Four lasers and four photodiodes on a circuit board have to be joined optically, at 850 nm, to a fibre ferrule that lies along the board. From the point on the board under the ferrule's face, in mm, the arrays stand at x 2 with their tops at 0.15, photodiodes at y -0.625 to -1.375 and lasers at the same places on the plus side, all at 0.25 pitch; the ferrule's axis is 1.8 high, it is 6.4 wide, and its two 0.7 holes are 4.6 apart. Driver chips 0.25 high and their bond wires reach to x 4.6 and y ±3.1 and must be covered, the board has 1.0 holes at (0.7, ±4.1) and another package from x 7.25, the space above ends at 4.0, and 200,000 are built a year.

One clear moulding can hold all lenses, the mirror and the ferrule's seat in fixed relation. PPSU stays clear and stiff in the heat. Its index is above the 1.41 that total reflection at 45 degrees needs, so the mirror wants no coating.

The block is 6.1 x 9.6 x 3. A pocket 0.65 high clears chips and wires. Small lenses, 0.24 across to fit the pitch, stand over each array, and others face the fibres from a recess 0.5 deep. Those over the photodiodes sit lower and curve more sharply.

Two pointed posts of 0.69 locate the ferrule. Moats beside them keep the glue at its sides off the lenses.

The pegs are 0.7 in the board's 1.0 holes, so the block can be shifted 0.15 any way to the most light and then glued. Pocket and mirror open along the mould's pull; one slide forms the ferrule's face.

The model, in OpenSCAD:

```openscad
/* Lens block. The origin is on the board, under the face for the inner ferrule */

$fn = 96;

CORE_DRAFT = 2;
MT_W = 6.4;
PIN_D = 0.7;
PIN_PITCH = 4.6;
FIBRE_PITCH = 0.25;
LENS = [6.1, 9.6, 3];
LENS_POCKET = 0.65;
BEAM_Z = 1.8;
MIRROR_X = 2;
LENS_PEGS = [[0.7, -4.1], [0.7, 4.1]];
LENS_PEG_D = 1;
FOCUS = 0.5;
LENSLET_D = 0.24;
LENSLET_R = 0.3;
RECEIVE_R = 0.2;
RECEIVE_Z = 0.5;
FIBRES = [for (side = [-1, 1], k = [0:3]) side * (2.5 + k) * FIBRE_PITCH];  // four receive, four transmit

length = LENS[0];
width = LENS[1];
height = LENS[2];
post_r = PIN_D / 2 - 0.005;
eps = 0.01;

// Depth of a lenslet's centre behind the face it stands on
function sunk(r) = sqrt(r * r - LENSLET_D * LENSLET_D / 4);

module block(x0, x1, y0, y1, z0, z1) {
    translate([x0, y0, z0])
        cube([x1 - x0, y1 - y0, z1 - z0]);
}

module lenslets(points, r) {
    for (p = points)
        translate(p)
            sphere(r, $fn = 48);
}

module rounded_rect(size, r) {
    offset(r = r)
        offset(delta = -r)
            square(size, center = true);
}

module pocket() {
    size = [length - 1 - 1.2, width - 2.2];
    inset = LENS_POCKET * tan(CORE_DRAFT);

    translate([(1.2 + length - 1) / 2, 0, 0])
        hull() {
            translate([0, 0, -eps])
                linear_extrude(height = eps)
                    rounded_rect(size, 0.4);
            translate([0, 0, LENS_POCKET - eps])
                linear_extrude(height = eps)
                    rounded_rect([size[0] - 2 * inset, size[1] - 2 * inset], 0.4);
        }
}

// The groove's 45 degree face is the mirror
module groove() {
    rotate([90, 0, 0])
        linear_extrude(height = 2 * 1.8, center = true)
            polygon([
                [MIRROR_X + BEAM_Z - height, height + eps],
                [MIRROR_X + BEAM_Z - height, height],
                [MIRROR_X + 0.3, BEAM_Z - 0.3],
                [MIRROR_X + 1, BEAM_Z - 0.3],
                [MIRROR_X + 1.2, height],
                [MIRROR_X + 1.2, height + eps]
            ]);
}

module body() {
    difference() {
        translate([length / 2, 0, 0])
            linear_extrude(height = height)
                rounded_rect([length, width], 0.5);
        pocket();
        groove();
        block(-eps, FOCUS, -1.7, 1.7, BEAM_Z - 0.4, BEAM_Z + 0.4);
    }
    block(MIRROR_X - 0.3, MIRROR_X + 0.3, FIBRES[3] - 0.3, FIBRES[0] + 0.3, RECEIVE_Z, LENS_POCKET + eps);

    lenslets([for (i = [0:3]) [MIRROR_X, FIBRES[i], RECEIVE_Z + sunk(RECEIVE_R)]], RECEIVE_R);
    lenslets([for (i = [4:7]) [MIRROR_X, FIBRES[i], LENS_POCKET + sunk(LENSLET_R)]], LENSLET_R);
    lenslets([for (y = FIBRES) [FOCUS + sunk(LENSLET_R), y, BEAM_Z]], LENSLET_R);
}

module post() {
    rotate([0, 90, 0])
        rotate_extrude()
            polygon([
                [0, -1.4],
                [post_r - 0.12, -1.4],
                [post_r, -1.4 + 0.25],
                [post_r, eps],
                [0, eps]
            ]);
}

difference() {
    union() {
        body();

        // Pointed posts for the inner ferrule, which is glued at its sides; two moats keep the glue from the lenses
        for (side = [-1, 1])
            translate([0, side * PIN_PITCH / 2, BEAM_Z])
                post();
    }
    block(-eps, 0.15, MT_W / 2 - 0.45, MT_W / 2 - 0.15, -eps, height + eps);
    block(-eps, 0.15, -MT_W / 2 + 0.15, -MT_W / 2 + 0.45, -eps, height + eps);
}

// The pegs have room in the board: the block is set to the most light, then glued
for (p = LENS_PEGS)
    translate([p[0], p[1], -0.8])
        cylinder(h = 0.8 + eps, r = LENS_PEG_D / 2 - 0.15);
```
